- Ten a year, for a humanoid robot's shoulders.
- It hides the turning joint between trunk and arm, and turns with the arm's yoke through 240 degrees.
- Datum: the spindle's mounting face, z outward along its axis.
- Trunk side: a fixed flange with a round recess 89 mm across. Its rim lies at z = -10 and its floor at z = -13. Nothing may rub.
- Yoke: its base reaches z = 3, with M3 threads at (7, 27) and (-7, -27). Its two legs rise at x = ±29 to ±32. They are 40 mm wide up to z = 12 and narrow to 26 mm at z = 20.
- The arm's wires leave between the legs.
- The arm, when raised sideways, sweeps down to z = 19.8.
- No load but a casual knock. Indoors, visible.

I make a shallow cup, printed in PA12 with 2 mm walls and slid on over the yoke's legs.

Its open rim is 86 mm across and ends at z = -11. It so dips 1 mm into the flange's recess, with 1.5 mm free all round and 2 mm under it. The joint looks closed from the side, yet nothing touches as it turns.

The outer face lies at z = 16, which leaves 3.8 mm under the raised arm. A 66 by 40 mm opening in that face lets both legs and the wires out. The legs have already narrowed at this height, so they clear its sides.

Two bosses, 10 mm across, stand on the yoke's base over its threads. Each has a sunk well that leaves 3 mm of nylon under the screw head, so short screws hold the drum and their heads stay below the face. A 3 mm radius softens the visible edge.

CAD program (build123d, mm):

```python
"""Shoulder drum. z = 0 is the spindle's mounting face, and z points outward."""

import math
from collections import namedtuple
from build123d import *

WALL = 2
DRUM_D, DRUM_FROM, DRUM_TO, DRUM_SCREW = 86, -23, 4, 27
THICK = 3.04
CLEAR = {2: 2.4, 3: 3.4, 4: 4.5, 5: 5.5}
Servo = namedtuple("Servo", "back half_w half_h horn_d horn_z circle count screw face_x face_y flank_x flank_z deep")
MEDIUM = Servo(46, 16, 22, 26, 29, 19, 4, 3, (-18, -40), 11, (-8, -32), 12, 7)
SPINDLE_FACE = -7
YOKE_ROOT = 20
SIDES = (-1, 1)


def outline(corners, plane=Plane.XY):
    """A face from corners (u, v, radius)."""
    edges, ends = [], []
    for before, (u, v, r), after in zip(corners[-1:] + corners[:-1], corners, corners[1:] + corners[:1]):
        here = Vector(u, v)
        a, b = (Vector(*before[:2]) - here).normalized(), (Vector(*after[:2]) - here).normalized()
        half = math.acos(max(-1, a.dot(b))) / 2
        start, end = here + a * (r / math.tan(half)), here + b * (r / math.tan(half))
        ends.append((start, end))
        if r:
            edges.append(Edge.make_three_point_arc(start, here + (a + b).normalized() * (r / math.sin(half) - r), end))
    edges += [Edge.make_line(p[1], q[0]) for p, q in zip(ends, ends[1:] + ends[:1]) if (p[1] - q[0]).length > 1e-6]
    face = Face(Wire(edges))
    return (face if face.normal_at().Z > 0 else -face).moved(plane.location)


def oblong(u0, u1, v0, v1, r=0):
    return [(u0, v0, r), (u1, v0, r), (u1, v1, r), (u0, v1, r)]


def level(z):
    return Plane.XY.offset(z)


def discs(spots, diameter, plane=Plane.XY):
    return [Face(Wire.make_circle(diameter / 2)).moved(plane.location * Pos(u, v)) for u, v in spots]


def holes(spots, diameter, plane=Plane.XY, depth=None):
    """Holes along the plane's normal: through all, or to a depth under the plane."""
    extrude(discs(spots, diameter, plane), -depth if depth else 400, both=not depth, mode=Mode.SUBTRACT)


DRUM_SCREWS = [(s * 7, s * DRUM_SCREW) for s in SIDES]

low, top, screws = SPINDLE_FACE - DRUM_TO, SPINDLE_FACE - DRUM_FROM, DRUM_SCREWS
with BuildPart() as drum:
    extrude(discs([(0, 0)], DRUM_D, level(low)), top - low)
    fillet(drum.edges().sort_by(Axis.Z)[-1], 3)
    holes([(0, 0)], DRUM_D - 2 * WALL, level(top - WALL), 40)
    extrude(discs(screws, 10, level(THICK)), top - THICK - 1)
    holes(screws, 6.5, level(top), top - THICK - 3)
    holes(screws, CLEAR[3])
    extrude(outline(oblong(-MEDIUM.horn_z - 4, MEDIUM.horn_z + 4, -YOKE_ROOT, YOKE_ROOT, 2), level(top)), -WALL, mode=Mode.SUBTRACT)

result = drum.part
```
